A robot's head turns a full circle on its base, so its end stop has to give way to either side. A loose lever on the base is pushed by a dog on the turning head until it meets a crash buffer. Lengths run from the lever's pivot toward the swing axis, 410 mm away.

- Pivot pin: 35.97 mm, with 41 mm between its boss and its head.
- Buffers: one each side, 62 mm across, centred 15 mm above the boss. Each meets the lever square at 19.5° of swing, 142 mm out and 26 mm from its middle line, and crushes at 155 kN over 36 mm. By then contact has moved to 153 mm or further out.
- Dog: pushes the opposite flank from 10 mm above the boss upward, at 150 mm first and 175 mm at the end.
- A fixed case of 195 mm radius about the swing axis rises to the boss's level.
- 400 a year, in dust.

Dog and buffer push almost opposite each other, so the lever is mainly squeezed. It bends most when the buffer is spent and still presses at 153 mm: the pin then takes 155 × (1 − 153/175) = 19.5 kN, and the moment at the buffer is 19.5 kN × 153 mm = 3.0 kN m. The buffers fix the width there at 52 mm. With 40 mm of thickness the modulus is 18,000 mm³ and the stress about 165 MPa, well inside S355.

Forty also leaves 1 mm of play under the pin's head. The lever is flame-cut from plate, with both flanks alike since it works both ways. It ends at 208 mm, beyond the dog's last contact and 7 mm short of the fixed case. The eye is 68 mm across, and its bore is machined to 36.3 mm so that the lever swings freely with dirt on the pin.

The part in CadQuery (millimetres):

```python
"""Stop lever."""

import cadquery as cq

LEAD = 0.8  # lead-in of bores and spigots

LEVER_THICKNESS = 40
LEVER_WAIST, LEVER_LENGTH, LEVER_EYE_R = (142, 26), 208, 34  # where it meets a buffer
LEVER_HALF = [(-LEVER_EYE_R, LEVER_EYE_R), (15, LEVER_EYE_R), (50, LEVER_WAIST[1]), (LEVER_LENGTH, LEVER_WAIST[1])]
LEVER_OUTLINE = LEVER_HALF + [(x, -y) for x, y in LEVER_HALF[::-1]]
PIVOT_D = 36
LEVER_BORE_D = PIVOT_D + 0.3

lever = (
    cq.Workplane("XY")
    .polyline(LEVER_OUTLINE)
    .close()
    .extrude(LEVER_THICKNESS)
    # the bends between eye and arm
    .edges("|Z")
    .edges(cq.selectors.BoxSelector((10, -40, -1), (55, 40, LEVER_THICKNESS + 1)))
    .fillet(40)
    # the rounded ends
    .edges("|Z and <X")
    .fillet(LEVER_EYE_R - 1)
    .edges("|Z and >X")
    .fillet(LEVER_WAIST[1] - 1)
    # the pivot bore with its lead-in
    .faces(">Z")
    .workplane(origin=(0, 0, 0))
    .cskHole(LEVER_BORE_D, LEVER_BORE_D + 2 * LEAD, 90)
)

result = lever
```
